Two equal cams on one camshaft push a breaker's poles shut. The shaft's seat is 20 mm with a flat 8.2 mm from centre, facing up at 0°.

Charging turns it, rear side rising, to 229°. Released, a spring drives it on to 360°.

They lift one 16 mm roller. While latched, its centre swings at 98.5 mm about a point 11.2 mm in front of the camshaft and 105.4 above. It stands behind the camshaft, 28.1 mm from it with poles open, 57 closed. Contact springs push back hardest near the end. The poles must stay closed through a recharge; after opening at 229° the roller must return unloaded.

An 8 mm pin joins the cams; at 0° it is 34.9 mm below centre and 2.4 behind. Between the cams it carries a second roller, which a prop stops at 229°.

Load on the pair: 1.4 kN closed, an estimated 5 kN in a fault. 12,000 cycles, greased; 6,000 cams a year.

The outline has three parts, one for each thing the roller must do.

- **Lift:** from 231°, just past the charged stop, to 349°. It flattens from 290° on, because the contact springs then push hardest and torque is force times slope.
- **Dwell:** an arc of 57 − 8 = 49 mm radius, less 0.05 of play. It lasts 241°, so a recharge of 229° never lets the poles move.
- **Notch:** after opening at 229° the roller drops in here and stands 1.2 mm clear of the cam, so nothing loads the latch as it resets.

Each cam is 5 mm thick. At 2.5 kN, an 8 mm radius on 49 mm gives 0.418 × √(2500 × 210,000/(5 × 6.9)) ≈ 1,600 MPa of contact pressure. That needs a hard skin, hence 16MnCr5, case hardened.

Fine blanking leaves a smooth edge over the full thickness, and that edge is the roller's track. The bore's flat sets the timing; the joining pin is a press fit.

The corner where the dwell meets the notch is narrow, 57°, and has a radius of 1.25 mm, a quarter of the thickness. Fine blanking can't cut a sharp one cleanly in 5 mm steel, and the roller crosses it whenever the poles open at 229°. The radius takes just under 3° off the dwell, which still ends 1° past the charged stop.

CAD program (CadQuery, mm):

```python
"""Drive cam. A lift, a dwell that holds the poles shut through a recharge, and a notch into which the roller resets."""

import math
import cadquery as cq


def polar(radius, angle):
    return complex(radius * math.cos(math.radians(angle)), radius * math.sin(math.radians(angle)))


def heading(p):
    return math.degrees(math.atan2(p.imag, p.real))


def turned(p, about, angle):
    return about + (p - about) * polar(1, angle)


def meet(a, from_a, b, from_b, hand):
    """The point at these distances from a and b, left (1) or right (-1) of the line from a to b."""
    span = abs(b - a)
    return a + polar(from_a, heading(b - a) + hand * math.degrees(math.acos((from_a**2 + span**2 - from_b**2) / (2 * from_a * span))))


UNDER = 0.02
CASE_FRONT = 57
PIN_D = 8
POLE_SHAFT = complex(CASE_FRONT, 198)
ARM = 32
ARM_ANGLE = -83
SHAFT_SWING = 51.5
ARM_OPEN, ARM_SHUT = (POLE_SHAFT + polar(ARM, ARM_ANGLE + turn) for turn in (0, SHAFT_SWING))
CAMSHAFT = 8 + 86j
CAM_SEAT = 20
CAM_FLAT = 8.2
CAM_T = 5
BEAK_RADIUS = CAM_T / 4  # fine blanking can't cut so narrow a corner sharp
ROLLER_D = 16
CHARGED = 229
DWELL = 57
LIFT = ((CHARGED + 2, 0), (240, 0.29), (290, 0.32), (330, 0.22), (349, 0))
HATCHET = 23 + 173j
HATCHET_ARM = 32
CURVED_LINK = 98.5
MAIN_LINK = 72.4
ROLLER_SHUT = meet(CAMSHAFT, DWELL, ARM_SHUT, MAIN_LINK, -1)
PIN_LATCHED = meet(HATCHET, HATCHET_ARM, ROLLER_SHUT, CURVED_LINK, -1)
ROLLER_RESET = meet(ARM_OPEN, MAIN_LINK, PIN_LATCHED, CURVED_LINK, 1)
RESET_PLAY = 1.2
STOP_CHARGED = CAMSHAFT + polar(35, 143)
STOP_ROLLER = turned(STOP_CHARGED, CAMSHAFT, -CHARGED)


def travelled(law, angle):
    """The share of its travel that a cam's law has given at this camshaft angle."""
    def travel(end):
        runs = [(min(max(end - a, 0), b - a), rate, (after - rate) / (b - a)) for (a, rate), (b, after) in zip(law, law[1:])]
        return sum(run * (rate + gain * run / 2) for run, rate, gain in runs)

    return travel(angle) / travel(360)


def drive_roller(angle):
    """The latched drive roller at this camshaft angle."""
    low = abs(ROLLER_RESET - CAMSHAFT) - RESET_PLAY
    return meet(CAMSHAFT, low + (DWELL - low) * travelled(LIFT, angle), PIN_LATCHED, CURVED_LINK, -1)


def cam_point(roller, angle, play=0):
    """The point of a cam that bears the roller at this camshaft angle."""
    before, here, after = ((roller(a) - CAMSHAFT) * polar(1, -a) for a in (angle - 0.01, angle, angle + 0.01))
    return here + polar(ROLLER_D / 2 + play, heading(after - before) - 90)


def uv(p):
    return (p.real, p.imag)


play = 0.05
lift = [cam_point(drive_roller, angle, play) for angle in range(LIFT[0][0], LIFT[-1][0] + 1, 2)]
rim, seat = DWELL - ROLLER_D / 2 - play, (drive_roller(CHARGED) - CAMSHAFT) * polar(1, -CHARGED)
beak = polar(rim, heading(ROLLER_SHUT - CAMSHAFT) - CHARGED - 4)
throat = seat + polar(ROLLER_D / 2 + 2 * RESET_PLAY, heading(seat) + 60)
flat_end = math.sqrt((CAM_SEAT / 2) ** 2 - CAM_FLAT**2)

result = (
    cq.Workplane("XY")
    .moveTo(*uv(lift[0]))
    .spline([uv(p) for p in lift[1:]], includeCurrent=True)
    .threePointArc(uv(-beak), uv(beak))
    .lineTo(*uv(throat))
    .threePointArc(uv(seat + polar(ROLLER_D / 2 + 1.5 * RESET_PLAY, heading(seat) + 120)), uv(lift[0]))
    .close()
    # camshaft seat, a circle with a flat on top
    .moveTo(-flat_end, CAM_FLAT)
    .threePointArc((0, -CAM_SEAT / 2), (flat_end, CAM_FLAT))
    .close()
    # stop roller pin
    .moveTo(*uv(STOP_ROLLER - CAMSHAFT))
    .circle((PIN_D - UNDER) / 2)
    .extrude(CAM_T)
    # the corner between dwell and notch, which the roller crosses
    .edges(cq.NearestToPointSelector((*uv(beak), CAM_T / 2)))
    .fillet(BEAK_RADIUS)
)
```
